Fingers and dropped screws must stay out of a belt drive that lies under a horizontal aluminium plate. Please design the cover for its access opening.

Datum: centre line of the plate, x across, y along, z 0 on its top face. The opening spans x ±36 and y −24 to 78, with 10 mm corner radii. M4 threads are ready in the plate at x ±42, y −15 and 69. On each side two pockets for sliding motor posts begin at x ±47.5 and must stay free. A lifting platform comes down to z 7 above the cover, and nothing may touch it, screw heads included. There is no load beyond a hand leaning on it. It comes off only for belt work, in a dry hall. We need 60 a year.

A flat sheet is enough, since the opening is only 72 mm wide and carries no more than a hand. I use 2 mm 5052, laser-cut, tumbled and anodised black.

Height settles the thickness and the screws: 2 mm of sheet plus a 2.2 mm button head reaches z 4.2, which leaves 2.8 mm under the platform. A folded rim would use up that room and add nothing.

The lid is 94 x 112 mm. It laps the opening by 11 mm at the sides, where the screws are, and stops at x ±47, half a millimetre short of the post pockets. At the ends 5 mm of lap is enough. Four 4.5 mm holes take the M4 screws, and the corners have a 6 mm radius.

The part in build123d (millimetres):

```python
"""Service lid."""

from functools import cache
from build123d import *

SERVICE_X, SERVICE_Y, SERVICE_LAP, SERVICE_T = 36, (-24, 78), 11, 2  # the opening over the motor's pulley
SERVICE_SCREWS = [(s * (SERVICE_X + 6), y) for s in (-1, 1) for y in (SERVICE_Y[0] + 9, SERVICE_Y[1] - 9)]
THROUGH = {3: 3.4, 4: 4.5, 5: 5.5, 6: 6.6, 8: 9}  # ISO 273 medium
CUT = Mode.SUBTRACT


def rect(u0, u1, v0, v1, radius=0, mode=Mode.ADD):
    with Locations(((u0 + u1) / 2, (v0 + v1) / 2)):
        if radius:
            RectangleRounded(abs(u1 - u0), abs(v1 - v0), radius, mode=mode)
        else:
            Rectangle(abs(u1 - u0), abs(v1 - v0), mode=mode)


def circles(d, points, mode=CUT):
    with Locations(*points):
        Circle(d / 2, mode=mode)


@cache
def make_service_lid():
    """The lifting platform hangs on two ball screws, and its brake holds them only through the belts under this lid: with the belts off,
    the platform comes down by its own weight. So first it is raised, a steel sleeve is screwed to each of the lift's two uprights as a
    stop, the platform is lowered onto both, and the main switch is locked off. Then the lid comes off, the motor is slid to the front
    (-y), and with the washer off its pulley the belts lift off."""
    with BuildPart() as lid:
        with BuildSketch():
            rect(-SERVICE_X - SERVICE_LAP, SERVICE_X + SERVICE_LAP, SERVICE_Y[0] - 5, SERVICE_Y[1] + 5, 6)
            circles(THROUGH[4], SERVICE_SCREWS)
        extrude(amount=SERVICE_T)
    return lid.part


result = make_service_lid()
```
